- Trim that frames the glowing disc on each side of a reception robot's head and hides the disc's edge.
- It sits on a flat, round, painted face of 90 mm diameter, square to the ear's axis. Its outside should finish flush with the edge of that face.
- The disc lies on the same face and axis. It is 84 mm across, with a straight rim 3 mm high, and domes to 4.5 mm in the middle.
- The disc is fixed by its own spigot, so the ring carries only itself.
- Visitors touch it, and van crews brush past it with blankets. Nothing may catch a sleeve or scratch a hand.
- It is wiped daily with mild cleaner, indoors.
- It should look bright, and its surface must not chip.
- 600 a year.

The two neighbours leave a band only 3 mm wide between the 84 mm disc and the 90 mm edge. I bore the ring to 84.4 mm, which gives 0.2 mm all round the disc, so the ring is 2.8 mm wide.

It is 3 mm thick, level with the disc's straight rim, so the dome rises out of the ring without a step. The outer front edge has a 2 mm radius. That takes away the corner a sleeve would catch, and leaves a 0.8 mm flat beside the disc.

I turn it from 6061-T6 aluminium tube, part it off and polish it. Tube wastes far less metal than bar for so thin a ring, and the polished metal has no coating to chip. The back is plain and flat for bonding to the painted face, so no screw shows.

The part in CadQuery (millimetres):

```python
"""Ear ring."""

import cadquery as cq

HEAD_Z = 1398
EAR_BOSS = ((141, 0, HEAD_Z), 0, 45, 18, 46, 42, 0, 8)
GLUE_PLAY = 0.1
EAR_RING_D, EAR_RING_BORE, EAR_RING_T, EAR_RING_EDGE = 2 * EAR_BOSS[2], 2 * (EAR_BOSS[5] + 2 * GLUE_PLAY), 3, 2

ring = (
    cq.Workplane("XY")
    .circle(EAR_RING_D / 2)
    .extrude(EAR_RING_T)
    .faces(">Z")
    .edges()
    .fillet(EAR_RING_EDGE)
    .faces(">Z")
    .workplane()
    .hole(EAR_RING_BORE)
)

result = ring
```
